- Leads fan air through a heat sink and out at the rear, away from the electronics underneath; also bears the parts above.
- Datum: centre line; y from the fans' rear faces; z from the top of the stand below.
- Stand: M3 threads at (±43, 8) and (±43, 158), screws from above before the sink is fitted.
- Fans: two, 60 mm square, bore 57 mm, centred at x = ±30.5, z = 33.5, screw holes 50 mm apart, for 4.8 mm self-tapping screws.
- Heat sink: 129 mm wide, y = 13 to 143, fin tips at z = 2.5. M3 threads in its flanks at y = 53 and 103, z = 59.5.
- Cover plate: underside at z = 64.5, closes the top.
- Slotted rear panel: inner face at y = 207.6.
- Load from above: up to 158 N.
- Up to 589 W passes into the air.
- Yearly need: 2,000.

Air takes the easiest way, so the duct must fit closely round the fins. Inside it is 129.6 mm wide, 0.3 mm clear of the sink on each side, and its floor lies 1 mm below the fin tips.

A single 1.5 mm galvanised sheet, laser cut and bent, gives the floor, both sides and a front wall for the fans. Steel stands the warm air and also carries the load: 158 N on two walls 206 mm long is about 0.3 MPa. The cover plate rests on their upper edges.

The front wall has two 56 mm openings for the fans. At its foot it is 126.6 mm wide, narrower than the space between the sides, so that its bend does not run into theirs, and the sides' bends begin 4 mm behind its face. With walls cut straight up from there, each front corner would stay open by 2.9 mm over a height of about 62 mm. Together that is some 360 mm², 7% of the fans' openings, and air would escape there before it reaches the fins. So from z = 4 mm up, clear of the bends, the sides run on to the front, and the front wall widens to 129 mm and stands between them. It is bent last. The gap of 0.3 mm on each side equals the sides' clearance to the sink, so their screws can draw them in without jamming them on the front wall. With a hole of about 3 x 4 mm at the foot of each corner, some 60 mm² stays open, about 1% of the fans' openings.

The floor's screw holes lie in front of and behind the sink, because a screw head would not fit in the 1 mm under the fins. The sides stop 1.6 mm short of the rear panel, so the duct can be lowered in without rubbing on it.

The part in OpenSCAD (millimetres):

```openscad
// Duct. The fans' rear faces are at y = -8, the top of the stand at z = 88.5.

$fn = 96;

eps = 0.01;
LIGHT = 1.5;
M3_CLEAR = 3.4;
REAR = 199;
DUCT_HALF = 64.8;
DUCT_FLOOR = 88.5;
DUCT_FRONT = -8;
TOP_PLATE = 153;
DUCT_SCREWS = [for (x = [-43, 43], y = [0, 150]) [x, y]];
FAN_PITCH = 50;
FAN_BORE = 57;
FANS = [for (x = [-30.5, 30.5]) [x, 122]];
BLOCK_Y = 70;
SINK_SIDE_SCREWS = [-25, 25];
SINK_SIDE_Z = TOP_PLATE - 5;
CORNER_GAP = 0.3;

x = DUCT_HALF + LIGHT;
root = DUCT_FRONT + 2 * LIGHT + 1;
corner = DUCT_FLOOR + 2 * LIGHT + 1;  // the front corners are closed from here up

// A side view, drawn in y and z, from x0 to x1.
module across(x0, x1) {
    translate([x0, 0, 0])
        rotate([90, 0, 90])
            linear_extrude(x1 - x0)
                children();
}

// A front view, drawn in x and z, from y0 to y1.
module along(y0, y1) {
    translate([0, y1, 0])
        rotate([90, 0, 0])
            linear_extrude(y1 - y0)
                children();
}

// Points on an arc about c, from angle a0 to a1.
function arc(c, r, a0, a1, n = 24) =
    [for (i = [0:n]) let (a = a0 + (a1 - a0) * i / n) c + r * [cos(a), sin(a)]];

// The floor and the side walls, bent from one sheet.
module channel_section(t) {
    left = [-x + 2 * t, DUCT_FLOOR + 2 * t];
    right = [x - 2 * t, DUCT_FLOOR + 2 * t];
    polygon(concat(
        [[-x, TOP_PLATE]],
        arc(left, 2 * t, 180, 270),
        arc(right, 2 * t, 270, 360),
        [[x, TOP_PLATE], [x - t, TOP_PLATE]],
        arc(right, t, 360, 270),
        arc(left, t, 270, 180),
        [[-x + t, TOP_PLATE]]
    ));
}

// The front wall, bent up from the floor.
module front_section(t) {
    bend = [DUCT_FRONT + 2 * t, DUCT_FLOOR + 2 * t];
    polygon(concat(
        [[DUCT_FRONT, TOP_PLATE]],
        arc(bend, 2 * t, 180, 270),
        [[root + eps, DUCT_FLOOR], [root + eps, DUCT_FLOOR + t]],
        arc(bend, t, 270, 180),
        [[DUCT_FRONT + t, TOP_PLATE]]
    ));
}

module duct() {
    difference() {
        union() {
            along(root, REAR - 1) channel_section(LIGHT);
            across(2 * LIGHT - x, x - 2 * LIGHT) front_section(LIGHT);

            // Above the bends, the sides run on to the front.
            along(DUCT_FRONT, root + eps)
                intersection() {
                    channel_section(LIGHT);
                    translate([-x, corner])
                        square([2 * x, TOP_PLATE - corner]);
                }

            // There the front wall widens, to stand between them.
            along(DUCT_FRONT, DUCT_FRONT + LIGHT)
                translate([CORNER_GAP - DUCT_HALF, corner])
                    square([2 * (DUCT_HALF - CORNER_GAP), TOP_PLATE - corner]);
        }

        for (p = DUCT_SCREWS)
            translate([p[0], p[1], DUCT_FLOOR - eps])
                cylinder(d = M3_CLEAR, h = LIGHT + 2 * eps);

        for (y = SINK_SIDE_SCREWS)
            translate([0, BLOCK_Y + y, SINK_SIDE_Z])
                rotate([0, 90, 0])
                    cylinder(d = M3_CLEAR, h = 2 * x + 2 * eps, center = true);

        along(DUCT_FRONT - eps, DUCT_FRONT + LIGHT + eps)
            for (p = FANS)
                translate(p) {
                    circle(FAN_BORE / 2 - 0.5);
                    for (i = [-1, 1], j = [-1, 1])
                        translate([i, j] * FAN_PITCH / 2)
                            circle(2.65);
                }
    }
}

duct();
```
